The floor of a drone's battery box carries two 9 kg packs; allow 3 g, 530 N in all. Dimensions are in mm from the aircraft's centre, y rearward.

The box is 285 wide inside, 282 ahead of y = -155, and runs from y = -176.5 to 157.5.

Below lie keel bars, 10 wide, at x = ±50 (M3 at y = ±85), and cross beams, 8 wide, at y = ±116.

Above, the packs ride 2 mm clear on strips 20 wide and 270 long, at x = ±38 and ±112, centred on y = -16.5. Stop bars take M4 at (±40,129), (±133,-100) and (±133,-20).

Corner pillars: M4 at (±136,-163) and (±137.5,152). A 25 × 1.5 strap passes at (±127.75,95), a 12 mm cable way at (132,55).

The packs need air from below, and mass is precious. 200 a year.

The packs' strips reach over both beams, so most of the 530 N goes straight down and the floor itself bends little. That lets me open up everything between strips, keels and beams.

I use 3 mm 6061-T6 sheet, milled on a router and anodised. Fifteen windows of 44 × 50 mm, with 5.5 mm corners for the cutter, let air through and take out about 0.26 kg, a third of the sheet. Whole strips of metal remain over the beams, under the pack strips and at every screw.

The keel screws sit under the packs with only 2 mm of room, so their holes are countersunk. The strap slots are 30 × 4 mm. The outline leaves 0.5 mm to the box on each side and steps in at the front, where the box narrows.

The part in CadQuery (millimetres):

```python
"""Battery tray."""

import cadquery as cq

CLEAR = {2.5: 2.9, 3: 3.4, 4: 4.5, 5: 5.5, 6: 6.6}
SIDES = (1, -1)
CORNERS = ((1, 1), (-1, 1), (-1, -1), (1, -1))
PLATE_T = 3
POCKET_R = 5.5
CABLE_WAY = (132, 55)
CABLE_WAY_D = 12
BOX_W = 288
BOX_FRONT = -178
BOX_T = 1.5
TRAY_REAR = 157
TRAY_VENT, TRAY_VENT_XS, TRAY_VENT_YS = (44, 50), (-79, 0, 79), (-146, -81, -27, 27, 81)  # between the runners, clear of keels and beams
PILLAR_W = 10
PILLAR_YS = (-163, 152)
PILLAR_X = BOX_W / 2 - BOX_T - PILLAR_W / 2
KEEL_SCREW_Y = 85
KEEL_SINK_D = 6.9
CARGO_PATTERN = (100, 50)
PACK_SIZE = (126, 280, 118)
PACK_X = 64
STRAP_Y = 95
STRAP_W = 25
STRAP_T = 1.5
PACK_BAR_SCREW = 40
SILL_Y = 129
GUIDE_SPOT = (133, -60)
STRAP_X = PACK_X + PACK_SIZE[0] / 2 + STRAP_T / 2

PILLAR_SPOTS = [(i * x, y) for x, y in zip((PILLAR_X - BOX_T, PILLAR_X), PILLAR_YS) for i in SIDES]
KEEL_X = CARGO_PATTERN[0] / 2
KEEL_SPOTS = [(i * KEEL_X, j * KEEL_SCREW_Y) for i, j in CORNERS]
BOX_INSIDE, BOX_FLANGE_Y = BOX_W - 2 * BOX_T, PILLAR_YS[0] + 8
TRAY_BAR_SPOTS = [(i * PACK_BAR_SCREW, SILL_Y) for i in SIDES] + [
    (i * GUIDE_SPOT[0], GUIDE_SPOT[1] + j * PACK_BAR_SCREW) for i, j in CORNERS
]

front = BOX_FRONT + BOX_T + 0.5
wide, narrow = BOX_INSIDE / 2 - 0.5, BOX_INSIDE / 2 - BOX_T - 0.5
half = [(narrow, front), (narrow, BOX_FLANGE_Y), (wide, BOX_FLANGE_Y + 12), (wide, TRAY_REAR)]
vent = cq.Sketch().rect(*TRAY_VENT).vertices().fillet(POCKET_R)

tray = (
    cq.Workplane("XY")
    .polyline(half + [(-x, y) for x, y in half[::-1]])
    .close()
    .extrude(PLATE_T)
    .edges("|Z")
    .fillet(3.5)
    .faces(">Z")
    .workplane(origin=(0, 0, PLATE_T))
    .pushPoints([(x, y) for x in TRAY_VENT_XS for y in TRAY_VENT_YS])
    .placeSketch(vent)
    .cutBlind(-PLATE_T)
    .pushPoints([(i * STRAP_X, STRAP_Y) for i in SIDES])
    .slot2D(STRAP_W + 5, 4, 90)
    .cutBlind(-PLATE_T)
    .pushPoints(PILLAR_SPOTS + TRAY_BAR_SPOTS)
    .hole(CLEAR[4])
    .pushPoints([CABLE_WAY])
    .hole(CABLE_WAY_D)
    .pushPoints(KEEL_SPOTS)
    .cskHole(CLEAR[3], KEEL_SINK_D, 90)
)

result = tray
```
